We need the barrel of a single-acting air cylinder, 1,000 a year, in which a 48 mm piston with a rubber ring makes a 25 mm stroke at up to 8 bar. From the cover's joint face as datum, a 76 mm cover enters with a 47.9 × 3 mm spigot, seals with a 50 × 2 mm O-ring and is held by six M5 × 25 screws on a 65 mm circle through its 8 mm thickness; at the other end, 70 mm away, a head screws in with M50 × 1.5 over the last 10 mm and is centred by a 47.96 mm pilot that reaches in to 54 mm. A spring of 4.6 N/mm presses the cover with 83 N, and the screws must let it down before they run out; someone may also lean on the cover with 300 N.

Turned from solid, a barrel with a 76 mm flange would be mostly chips, so it is gravity die cast in A356. Bore, ends and thread are then turned and the bore is honed. The wall tapers by 1° to leave the die and is 4 to 5 mm thick round the bore. Air stresses it to 0.8 × 48 / (2 × 4) = 4.8 MPa. At the thread about 3 mm remain, where the 300 N on the cover adds less than 4 MPa of bending.

Letting the spring down sets the screw holes. The screws engage by 25 - 8 = 17 mm, which eases 78 of the 83 N. The holes are tapped 19 mm deep, but the flange is only 8 mm thick, so each runs on into a cast rib 10 mm wide and 18 mm long. The flange itself stays thin.

The O-ring's seat is 1.55 mm deep and squeezes it by 22%. Behind it a 2 mm cone at 20° leads the piston's ring into the bore.

The model, in build123d:

```python
"""Cylinder."""

from collections import namedtuple
from math import radians, tan
from build123d import *

UP = (Align.CENTER, Align.CENTER, Align.MIN)
DOWN = (Align.CENTER, Align.CENTER, Align.MAX)
Thread = namedtuple("Thread", "d pitch drill angle", defaults=[60])
M5 = Thread(5, 0.8, 4.2)
M50F = Thread(50, 1.5, 48.5)
Port = namedtuple("Port", "thread tapped drilled")
COVER_TAP = Port(M5, 19, 20.5)
BORE = 48
BARREL_D, BARREL_L, DRAFT = 56, 70, 1
FLANGE_D = 76
FLANGE_T = 8
COVER_PCD = 65
COVER_SCREWS = 6
RIB_W, RIB_L, RIB_DRAFT, RIB_SLOPE, RIB_FILLET, CAST_FILLET = 10, 18, 3, 60, 2, 1.5
COVER_SEAL, BORE_LEAD = (54.2, 1.55), 2  # seat of the 50 x 2 ring
BARREL_THREAD = 10
RELIEF_W = 3
BARREL_RELIEF = 50.4
LEAD_ANGLE = 20
LEAD = tan(radians(LEAD_ANGLE))


def sink(d, depth):
    """A flat-bottomed hole below each current location."""
    Cylinder(d / 2, depth, align=DOWN, mode=Mode.SUBTRACT)


def tap(port):
    """A tapped hole below each current location."""
    sink(port.thread.d, port.tapped)
    sink(port.thread.drill, port.drilled)


def under(z=0):
    """The location from which a hole goes up from height z."""
    return Locations(Pos(0, 0, z) * Rot(180, 0, 0))


def barrel_outside(flange=FLANGE_D):
    """The barrel as the die forms it: flange, drafted wall and a rib for each cover screw."""
    with BuildPart() as barrel:
        with BuildSketch(Plane.XY.offset(FLANGE_T)):
            with PolarLocations(COVER_PCD / 2 - RIB_W / 2, COVER_SCREWS):
                SlotOverall(2 * RIB_W, RIB_W)
        extrude(amount=RIB_L, taper=RIB_DRAFT)
        with Locations((0, 0, FLANGE_T + RIB_L)):
            Cone(BARREL_D / 2 + RIB_L * tan(radians(RIB_SLOPE)), BARREL_D / 2, RIB_L, align=DOWN, mode=Mode.INTERSECT)
        with Locations((0, 0, FLANGE_T)):
            Cone(BARREL_D / 2 + (BARREL_L - FLANGE_T) * tan(radians(DRAFT)), BARREL_D / 2, BARREL_L - FLANGE_T, align=UP, rotation=(0, 0, 30))
        wall = barrel.faces().sort_by(SortBy.AREA)[-1]
        fillet(wall.edges().filter_by_position(Axis.Z, FLANGE_T + 1, FLANGE_T + RIB_L), RIB_FILLET)
        Cylinder(FLANGE_D, FLANGE_T, align=UP)
        fillet([edge for wire in barrel.faces().filter_by(Plane.XY).sort_by(Axis.Z)[1].inner_wires() for edge in wire.edges()], CAST_FILLET)
        Cylinder(flange / 2, BARREL_L, align=UP, mode=Mode.INTERSECT)
    return barrel.part


with BuildPart() as barrel:
    add(barrel_outside())
    Hole(BORE / 2)
    with under():
        sink(*COVER_SEAL)
    with Locations((0, 0, COVER_SEAL[1])):
        Cone(BORE / 2 + BORE_LEAD * LEAD, BORE / 2, BORE_LEAD, align=UP, mode=Mode.SUBTRACT)
    with Locations((0, 0, BARREL_L)):
        sink(M50F.d, BARREL_THREAD)
    with Locations((0, 0, BARREL_L - BARREL_THREAD)):
        sink(BARREL_RELIEF, RELIEF_W)
    with under(), PolarLocations(COVER_PCD / 2, COVER_SCREWS):
        tap(COVER_TAP)

result = barrel.part
```
